- Fixed body of an end-suction water pump: it leads water from the inlet pipe to the impeller and on to the outlet pipe, and carries the pump.
- Datum: shaft axis and outlet centreline. The base is 132 mm below, with four M12 anchors 190 mm apart across and 70 mm along.
- Inlet face 80 mm ahead: DN50, four M16 bolts on 125 mm. Outlet face 160 mm above: DN32, four M16 on 100 mm. Pipe ends, 60 and 42 mm across, may enter these faces by 3 and 5 mm.
- Impeller: 160 mm across, clockwise seen from the motor, with a 67.5 mm neck 34 to 19 mm ahead. It withdraws rearward.
- Rear cover: rim seated 44 mm behind, 176 mm O-ring spigot 18 mm long, 163 mm nose that reaches on to 12 mm behind, six M10 bolts on 218 mm.
- Filled and drained through G1/4 plugs.
- Water at 10 bar and 70 °C.
- 5,000 a year.

A curved, closed waterway has to hold 10 bar, yet let the impeller out at the back. I cast it in iron in a sand mould: a core forms the volute and outlet, which no cutter could reach. Faces, bores and threads are machined afterwards.

- **Walls:** the volute's side walls are 7 mm. Hoop stress in the rim is about 1 × 106.5/7 = 15 N/mm². The nearly flat front wall bends, which is worse: a clamped disc of 98 mm radius, 7 mm thick, would bear 0.75 × 1 × (98/7)² = 147 N/mm². The real wall is slightly coned and over 9 mm thick out to 82 mm radius, so it bears less. Still, it needs iron of 250 N/mm² tensile strength, and the first castings must hold 15 bar before the wall is settled.
- **Impeller:** the tongue stands 3 mm from the rim. A 68 mm neck bore leaves 0.25 mm all round, which limits leakage back to the inlet.
- **Rear opening:** the 164 mm bore passes the impeller with 2 mm to spare on each side. Behind it, 176 mm takes the cover. Pressure there pushes with 24 kN, or 4 kN a bolt, into M10 threads 19 mm deep.
- **Flanges:** the inlet's is 20 mm thick with a raised face. The outlet's is 14 mm and flat, so that a full-face gasket can back its bolts. Recesses of 61 × 3 and 43 × 5 mm clear the pipe ends.
- **Plugs:** the fill boss is on top, the drain boss low on the front.

CAD program (build123d, mm):

```python
"""Casing. The origin is the brief's datum; Z runs rearward along the shaft, and Y is up."""

from math import cos, radians, sin, tan
from build123d import *

AXIS_H, WALL, DRAFT = 132, 7, 1.2
LEAD = 2
LEAD_SLOPE = tan(radians(20))
EDGE_BREAK, BEVEL = 0.5, 1  # cut on round rims; cast on lugged outlines, where it runs on through the stock
INLET = dict(bore=50, rim=165, circle=125, thick=20, recess=(61, 3), sheet=2, gap=1.6, plate=16, hub=80, high=24, thread=59.61, mouth=60, cap=65)
OUTLET = dict(bore=32, rim=140, circle=100, thick=14, recess=(43, 5), sheet=3, gap=2.4, plate=13, hub=60, high=17, thread=41.91, mouth=42.5, cap=47)
INLET_AT = -80
OUTLET_AT = 160
RAISED = 2
RAISED_D = 102
FLANGE_HOLE = 18
VOLUTE_R, VOLUTE_CENTRE, VOLUTE_HALF, INLET_COLLAR, OUTLET_COLLAR = 106.5, (-3.5, 2), 19, 47, 34
CUTWATER_R, CUTWATER_ANGLE, CUTWATER_HEADING, TONGUE_T = 83, 114, 27, 6
OUTER_WALL = [(86, -90), (92, -90), (98, -90), (104, -50), (160, -35), (36, 58)]  # radius and angle of each arc from the tongue to the outlet
INNER_WALL = [(200, 7), (66, 56)]
OUTLET_CONE = [(-43, 94, 20), (-23, 106, 27), (-6, 126, 31), (0, 150, OUTLET["bore"])]  # centre and diameter
OUTLET_NECK = [(-80, 20, 23, 14), (-64, 48, 37, 17), (-45, 72, 46, 21), (-24, 95, 51, 23.5), (-12, 113, 41, 23.5), (-3, 131, 28, 23.5), (0, 150, 24.5, 24)]  # centre, half width, half depth
CASING_BACK, RING_R, LUG_FROM, LUG_R, JOINT_CIRCLE, JOINT_BOLTS, JOINT_TAP = 44, 101.5, 18, 13, 218, 6, 19
COVER_BORE, COVER_LEAD, IMPELLER_WAY, NECK_BORE, NECK_FROM, NECK_TO = 176, 3, 164, 68, -36, -22
FOOT_L, FOOT_W, FOOT_T, FOOT_SPAN, FOOT_PITCH, FOOT_HOLE = 100, 50, 14, 190, 70, 14  # EN 733, for M12 anchors
FOOT_TOP = FOOT_T + 1 - AXIS_H - FOOT_PITCH / 2 * tan(radians(DRAFT))  # at the holes
FILL_AT, FILL_TOP, FILL_DEPTH, DRAIN_AT, DRAIN_FACE, BOSS_R, RIB_T = -78, 108, 47, -90, -24, 13, 9
PLUG_D = 13.16
PLUG_CORE = 11.8
PLUG_TAP = 14
EYE_R = 28
COVER_SPIGOT = 18
COVER_BORE_FLOOR = CASING_BACK - COVER_SPIGOT - 1
UP = (Align.CENTER, Align.CENTER, Align.MIN)
CUT = Mode.SUBTRACT


def polar(r, angle):
    return r * cos(radians(angle)), r * sin(radians(angle))


def ring_of(r, count=4, start=45):
    return [polar(r, start + 360 * k / count) for k in range(count)]


def level(y):
    """A level plane, facing up, whose sketch axes are the piece's Z and X."""
    return Plane.ZX.offset(y)


def outline(corners, plane=Plane.XZ):
    """A closed sketch through corners (a, b) or (a, b, radius)."""
    with BuildSketch(plane) as sketch:
        Polygon(*[c[:2] for c in corners], align=None)
        for a, b, radius in (c for c in corners if len(c) == 3):
            fillet(sketch.vertices().sort_by_distance((a, b))[0], radius)
    return sketch.sketch


def arcs(start, heading, turns):
    """A line of tangent arcs (radius, angle)."""
    with BuildLine(mode=Mode.PRIVATE) as line:
        for radius, angle in turns:
            arc = JernArc(start, heading, radius, angle)
            start, heading = arc @ 1, arc % 1
    return line.wire()


def steps(start, sizes):
    """The half section of a stepped bore or shaft from (diameter, end) pairs."""
    ends = [start] + [z for _, z in sizes]
    return outline([(0, start), *[(d / 2, z) for (d, to), since in zip(sizes, ends) for z in (since, to)], (0, ends[-1])])


def lead_in(d, mouth, length):
    """The half section of the cone at a bore's mouth; the length is negative where the bore runs toward -Z."""
    return outline([(0, mouth), (d / 2 + abs(length) * LEAD_SLOPE, mouth), (d / 2, mouth + length), (0, mouth + length)])


def joint_outline():
    """The lugged ring at the casing's back; the rear cover's rim has the same outline."""
    with BuildSketch() as sketch:
        Circle(RING_R)
        with PolarLocations(JOINT_CIRCLE / 2, JOINT_BOLTS):
            Circle(LUG_R)
        fillet([v for v in sketch.vertices() if abs(Vector(v).length - RING_R) < 0.01], 10)
    return sketch.sketch


def joint_plate(height, foot=0, top=0):
    """The lugged ring, drafted from z = 0, with a bevel at its foot and its top."""
    with BuildPart() as plate:
        extrude(joint_outline(), height, taper=DRAFT)
        for end, bevel in ((0, foot), (-1, top)):
            if bevel:
                chamfer(plate.edges().group_by(Axis.Z)[end], bevel)
    return plate.part


JOINT_HOLES = ring_of(JOINT_CIRCLE / 2, JOINT_BOLTS, 0)
FOOT_HOLES = [(x * FOOT_SPAN / 2, z * FOOT_PITCH / 2) for x in (-1, 1) for z in (-1, 1)]
INLET_FACE, OUTLET_FACE = Plane((0, 0, INLET_AT), (0, 1, 0), (0, 0, -1)), level(OUTLET_AT)
FILL_SEAT, DRAIN_SEAT = Plane((FILL_AT, FILL_TOP, 0), (0, 0, 1), (0, 1, 0)), Plane((0, DRAIN_AT, DRAIN_FACE), (0, 1, 0), (0, 0, -1))


def outlet_cone():
    """The round end of the diffuser, up into the flange."""
    centres = [Vector(x, y) for x, y, _ in OUTLET_CONE]
    headings = [b - a for a, b in zip(centres[:1] + centres, centres[1:])] + [(0, 1, 0)]
    return Solid.make_loft([Wire.make_circle(d / 2, Plane((x, y, 0), (0, 0, 1), heading)) for (x, y, d), heading in zip(OUTLET_CONE, headings)])


def leg_section(y, web, reach, rib):
    """The tee section of a casing leg: a web along the shaft and a rib that points outward."""
    half = [(reach, web + 1.5, 2.5), (reach, web + 9, 2.5), (5.5, web + 10.5, 7), (4, rib, 3)]
    return outline([(0, web), *half, *[(-c[0], *c[1:]) for c in half[::-1]]], level(y))


def casing_foot():
    with BuildPart() as foot:
        with BuildSketch():
            with Locations((FOOT_SPAN / 2, FOOT_T / 2 - AXIS_H - 1)):
                Rectangle(FOOT_W + 2, FOOT_T + 4)
        extrude(amount=FOOT_L / 2, both=True, taper=DRAFT)
        fillet([e for e in foot.edges() if abs(e.center().Z) > FOOT_L / 2 - 1 and e.length < FOOT_W / 2], 4)
        loft([leg_section(FOOT_T - AXIS_H - 1, 71, 48, 118), leg_section(-88, 45, 14.5, 101), leg_section(-30, 45, 14.5, 92)], ruled=True)
    return foot.part


def casing_body(stock=0):
    """The casing's outside; stock lies on the faces that are machined."""
    front, rim, back, raised = INLET_AT - stock, INLET["rim"] / 2 + stock, INLET_AT + INLET["thick"], RAISED_D / 2
    under = -OUTLET["thick"]
    with BuildPart() as band:
        revolve(outline([(0, -VOLUTE_HALF), (VOLUTE_R - 0.5, -VOLUTE_HALF, 8), (VOLUTE_R, 0, 60), (VOLUTE_R - 0.5, VOLUTE_HALF, 8), (0, VOLUTE_HALF)]), Axis.Z)
    with BuildPart() as body:
        add(Pos(VOLUTE_CENTRE) * band.part)
        add(Solid.make_loft([Wire.make_ellipse(wide, deep, Plane((x, y, 0), (1, 0, 0), (0, 1, 0))) for x, y, wide, deep in OUTLET_NECK]))
        fillet(body.edges(Select.NEW), 10)
        revolve(outline([(0, front), (raised, front), (raised + stock, front + RAISED), (rim - stock / 5, front + RAISED), (rim, back + stock),
                         (INLET_COLLAR + stock, back + stock), (INLET_COLLAR, back + 3), (36, back + 3, 6), (43, -30, 10), (86, -21.5, 6), (94, -10), (94, 0),
                         (RING_R + LUG_FROM * tan(radians(DRAFT)), 0), (RING_R, LUG_FROM), (0, LUG_FROM)]), Axis.Z)
        add(Pos(0, 0, LUG_FROM) * joint_plate(CASING_BACK - LUG_FROM + stock, top=BEVEL + stock))
        revolve(OUTLET_FACE * steps(under - 2.5, [(2 * OUTLET_COLLAR, under), (OUTLET["rim"], 0)]), Axis.Y)
        fillet(body.edges(Select.NEW), 4)
        with Locations(FILL_SEAT.offset(-60)):
            Cone(BOSS_R + 1.5, BOSS_R, 60 + stock, align=UP)
        with Locations(DRAIN_SEAT.offset(-12)):
            Cone(BOSS_R - 0.5, BOSS_R - 1, 12 + stock, align=UP)
        extrude(outline([(2 - INLET_COLLAR, back + 1), (INLET_COLLAR - 2, back + 1), (58, -20), (-58, -20)]), RIB_T / 2, both=True)
        extrude(outline([(2 - INLET_COLLAR, back + 1), (INLET_COLLAR - 2, back + 1), (58, -20), (DRAIN_AT + BOSS_R - 3, -20)], Plane.YZ), RIB_T / 2, both=True)
        add(casing_foot())
        add(casing_foot().mirror(Plane.YZ))
    return body.part


def waterway():
    """The cored room in the casing: inlet, volute with its round-nosed tongue, and diffuser"""
    half, bore, flow = VOLUTE_HALF - WALL, INLET["bore"] / 2, Vector(polar(1, CUTWATER_HEADING))
    with BuildPart() as room:
        with BuildSketch():
            with BuildLine():
                nose = Vector(polar(CUTWATER_R, CUTWATER_ANGLE))
                walls = [arcs(nose, flow, OUTER_WALL), arcs(nose + polar(TONGUE_T, CUTWATER_HEADING + 90), flow, INNER_WALL)]
                add(walls)
                TangentArc([wall @ 0 for wall in walls], tangent=-flow)
                Line([wall @ 1 for wall in walls])
            make_face()
        extrude(amount=half, both=True)
        fillet(room.edges().filter_by(GeomType.LINE, reverse=True), 8)
        revolve(outline([(0, INLET_AT), (bore, INLET_AT), (EYE_R, NECK_FROM), (NECK_BORE / 2 - 2.5, NECK_FROM + 3), (NECK_BORE / 2 - 2.5, NECK_TO), (39, NECK_TO, 2.5),
                         (41, -19), (82, -12.5, 3), (82, 0), (IMPELLER_WAY / 2 - 2.5, 0), (IMPELLER_WAY / 2 - 2.5, COVER_BORE_FLOOR + 2.5),
                         (COVER_BORE / 2 - 2.5, COVER_BORE_FLOOR + 2.5, 3), (COVER_BORE / 2 - 2.5, CASING_BACK), (0, CASING_BACK)]), Axis.Z)
        add(outlet_cone())
        with Locations(level(OUTLET_CONE[-1][1])):
            Cylinder(OUTLET["bore"] / 2, OUTLET_AT - OUTLET_CONE[-1][1], align=UP)
    return room.part


def tapped(d, core, depth, drilled):
    """The room of a tapped hole under z = 0."""
    return Solid.revolve(steps(-drilled, [(core, -depth), (d, 0)]).face(), 360, Axis.Z)


def rims(piece, d):
    """The round edges of one diameter, in order along Z."""
    return piece.edges().filter_by(GeomType.CIRCLE).filter_by(lambda e: abs(2 * e.radius - d) < 0.001).sort_by(Axis.Z)


with BuildPart() as casing:
    add(casing_body())
    add(waterway(), mode=CUT)
    split(bisect_by=level(-AXIS_H))
    revolve(steps(NECK_FROM, [(NECK_BORE, 5), (IMPELLER_WAY, COVER_BORE_FLOOR), (COVER_BORE, CASING_BACK)]), Axis.Z, mode=CUT)
    revolve(lead_in(NECK_BORE, NECK_TO, -LEAD) + lead_in(COVER_BORE, CASING_BACK, -COVER_LEAD), Axis.Z, mode=CUT)
    for face, port in ((INLET_FACE, INLET), (OUTLET_FACE, OUTLET)):
        chamfer(rims(casing, port["rim"]), EDGE_BREAK)
        with BuildSketch(face):
            with Locations(ring_of(port["circle"] / 2)):
                Circle(FLANGE_HOLE / 2)
        extrude(amount=-port["thick"], mode=CUT)
        with Locations(face):
            Hole(port["recess"][0] / 2, port["recess"][1])
    with BuildSketch(level(-AXIS_H)):
        with Locations([(z, x) for x, z in FOOT_HOLES]):
            Circle(FOOT_HOLE / 2)
    extrude(amount=FOOT_T + 2, mode=CUT)
    with Locations(level(FOOT_TOP)), Locations([(z, x) for x, z in FOOT_HOLES]):
        Cone(FOOT_HOLE / 2 - EDGE_BREAK, FOOT_HOLE / 2 + 3 * EDGE_BREAK, 4 * EDGE_BREAK, mode=CUT)
    with Locations([(x, y, CASING_BACK) for x, y in JOINT_HOLES]):
        add(tapped(10, 8.5, JOINT_TAP, JOINT_TAP + 2.5), mode=CUT)
    with Locations(FILL_SEAT):
        add(tapped(PLUG_D, PLUG_CORE, PLUG_TAP, FILL_DEPTH), mode=CUT)
    with Locations(DRAIN_SEAT):
        Hole(PLUG_D / 2, PLUG_TAP)

result = casing.part
```
